Owners turn the mower over to change blades, and its 1.55 kg battery must stay put.

Take the floor of the electronics box as z = 0, x across from the battery's centre line, and y along it from the clamp's own middle. The battery is 66 mm wide and 74 high. It stands in the middle of a 3 mm foam pad of 62 x 132 mm, which should be squeezed to 2 mm, so its top comes to z = 76. It reaches from y = -50 to 86.

Two screw bosses for 3.5 mm thread-forming screws rise to z = 2.3 at x = ±44, y = 0. The box's lid leaves room up to z = 80 and out to x = ±43 at that height; lower down there is more. Ribs on the floor already stop the battery from sliding.

Allow for a jolt of 3 g upside down, which is 46 N. Inside the box it is dry but can get warm. One per mower, 60,000 a year.

A bridge over the battery holds it with two screws and leaves both ends free for its leads. It is moulded in PC-ABS, which keeps its shape in a warm box.

The bridge is 20 mm wide at its foot and 18.4 at the top. Its underside lies at z = 76, so tightening the screws brings the foam to the wanted 2 mm. The top is 2.6 mm thick and ends at 78.6, below the lid. The battery's middle lies 18 mm beyond the clamp's, so upside down it tips on the clamp's edge and its short end presses on the foam. For that the clamp takes 46 x 66 / 57 = 53 N. The squeezed foam pushes on it as well, and always. So the foam must be a soft one that gives no more than 3 kPa at 2 mm: over 62 x 132 mm that is 25 N, and the clamp takes 78 N at most. Taken as a simple beam, it sees 78 x 67 / 8 = 653 N mm, or about 32 MPa, where PC-ABS yields at about 50, and at about 40 in a warm box. The foam alone keeps it at about 10 MPa. A foam of 10 kPa would push with 82 N. In a jolt the clamp would then take 135 N and see about 55 MPa, so the bridge would yield.

The inside is 68.4 mm wide at the foot and narrows by 0.6 degrees a side to about 67 at the top. That is draft for the mould, and it also guides the clamp down over the battery. The feet are 4 mm thick and carry the screws 7 mm outside the walls; half the load bends them to only about 5.4 MPa.

The model, in CadQuery:

```python
"""Battery clamp. Here the box's floor lies at z = 120, and the clamp's middle at y = 110."""

import cadquery as cq

ROOF_Z = 120
LID_Z = 122.3
BATTERY = (66, 136, 74)
CLAMP_SCREWS = [(-44, 110), (44, 110)]

BATTERY_TOP, CLAMP_FOOT = ROOF_Z + 2 + BATTERY[2], 4

y, half = CLAMP_SCREWS[0][1], BATTERY[0] / 2 + 0.4
base = cq.Workplane("XY", origin=(0, y, LID_Z))

bridge = base.rect(2 * half + 7, 20).extrude(BATTERY_TOP + 2.6 - LID_Z, taper=0.6)
foot = (
    base.placeSketch(cq.Sketch().rect(2 * CLAMP_SCREWS[1][0] + 10, 19).vertices().fillet(3))
    .extrude(CLAMP_FOOT, taper=1)
)
under_clamp = base.rect(BATTERY[0] + 2.4, 22).extrude(BATTERY_TOP - LID_Z, taper=0.6)
screw_holes = (
    cq.Workplane("XY", origin=(0, 0, LID_Z))
    .pushPoints(CLAMP_SCREWS)
    .circle(3.9 / 2)
    .extrude(CLAMP_FOOT)
)

clamp = bridge.union(foot).cut(under_clamp).cut(screw_holes)

result = clamp
```
